In a robot vacuum's dust bin, air rises through a pleated filter in the lid. This part holds the filter in from below, and keeps lint and larger dirt off the pleats.

Datum: the lower edge of the filter's chamber; depth counts upward.
- Chamber: 116.6 x 40.6 mm inside, corner radius 4.3 mm.
- Each short wall has a window in its middle, 12.6 mm wide, from 1.4 to 2.8 mm deep.
- Filter: 112 x 36 x 8 mm, 10 g, underside at 2.7 mm. A foam band round it, squeezed to 2.3 mm, seals it against the chamber's walls.
- Free room below: 24 mm, filled with dirt in use.
- The owner takes it out and puts it back by hand, without tools and without having to watch which way round it goes. It may be washed.
- Yearly need: 30,000.

The owner's hand sets the design: push in, pull out, either way round. So the tray is a thin, springy ABS plate, symmetrical end for end, 116.2 x 40.2 x 1.2 mm.

A tongue 12 mm wide at each end stands 0.8 mm proud of the plate and snaps into the chamber's window. Its upper side slopes, so it rides in; its lower edge is square, so it stays. A fin in the middle, 20 mm long and 6 mm deep, gives the fingers a grip. Pulling it bows the plate by about 7 mm, which shortens it enough to free both tongues.

Two rows of 24 slots, each 3.2 x 17 mm, open 55 % of the area to the air and hold back coarse lint. The fin stands on the bar between the rows, so it blocks none of them. Everything draws up and down in a simple mould.

CAD program (CadQuery, mm):

```python
"""Filter tray. A coarse screen that holds the filter in. It is the same either way round, and bows out of its windows when its fin is pulled.
The lower edge of the filter's chamber lies at z = 40.2, and its middle at x = y = 0; z counts upward."""

import cadquery as cq

DRAFT = 1
FINE = 0.6
SMALL_COVE = 0.7
FILTER = (112, 36, 8)
FILTER_BAND = 2.3
TRAY_LOW = 41.7
TRAY_FLOOR = 42.9
TRAY_TONGUE = 12


def level(z):
    return cq.Workplane("XY", origin=(0, 0, z))


PLENUM_HALF = (FILTER[0] / 2 + FILTER_BAND, FILTER[1] / 2 + FILTER_BAND)  # half the chamber's length and width inside, at its lower edge

half_x, half_y = PLENUM_HALF
thickness = TRAY_FLOOR - TRAY_LOW

tongues = level(TRAY_LOW).rect(2 * (half_x + 0.6), TRAY_TONGUE).extrude(thickness, taper=30)
outline = (
    cq.Sketch()
    .rect(2 * (half_x - 0.2), 2 * (half_y - 0.2))
    .vertices()
    .fillet(2 + FILTER_BAND)
)
plate = level(TRAY_LOW).placeSketch(outline).extrude(thickness, taper=DRAFT)
windows = (
    level(TRAY_LOW)
    .rarray(4.5, 18.8, 24, 2)
    .rect(3.2, 17)
    .extrude(thickness, combine=False)
    .edges("|Z")
    .fillet(SMALL_COVE)
)
fin = level(TRAY_LOW).rect(20, 1.7).extrude(-6, taper=FINE)

result = tongues.union(plate).cut(windows).union(fin)
```
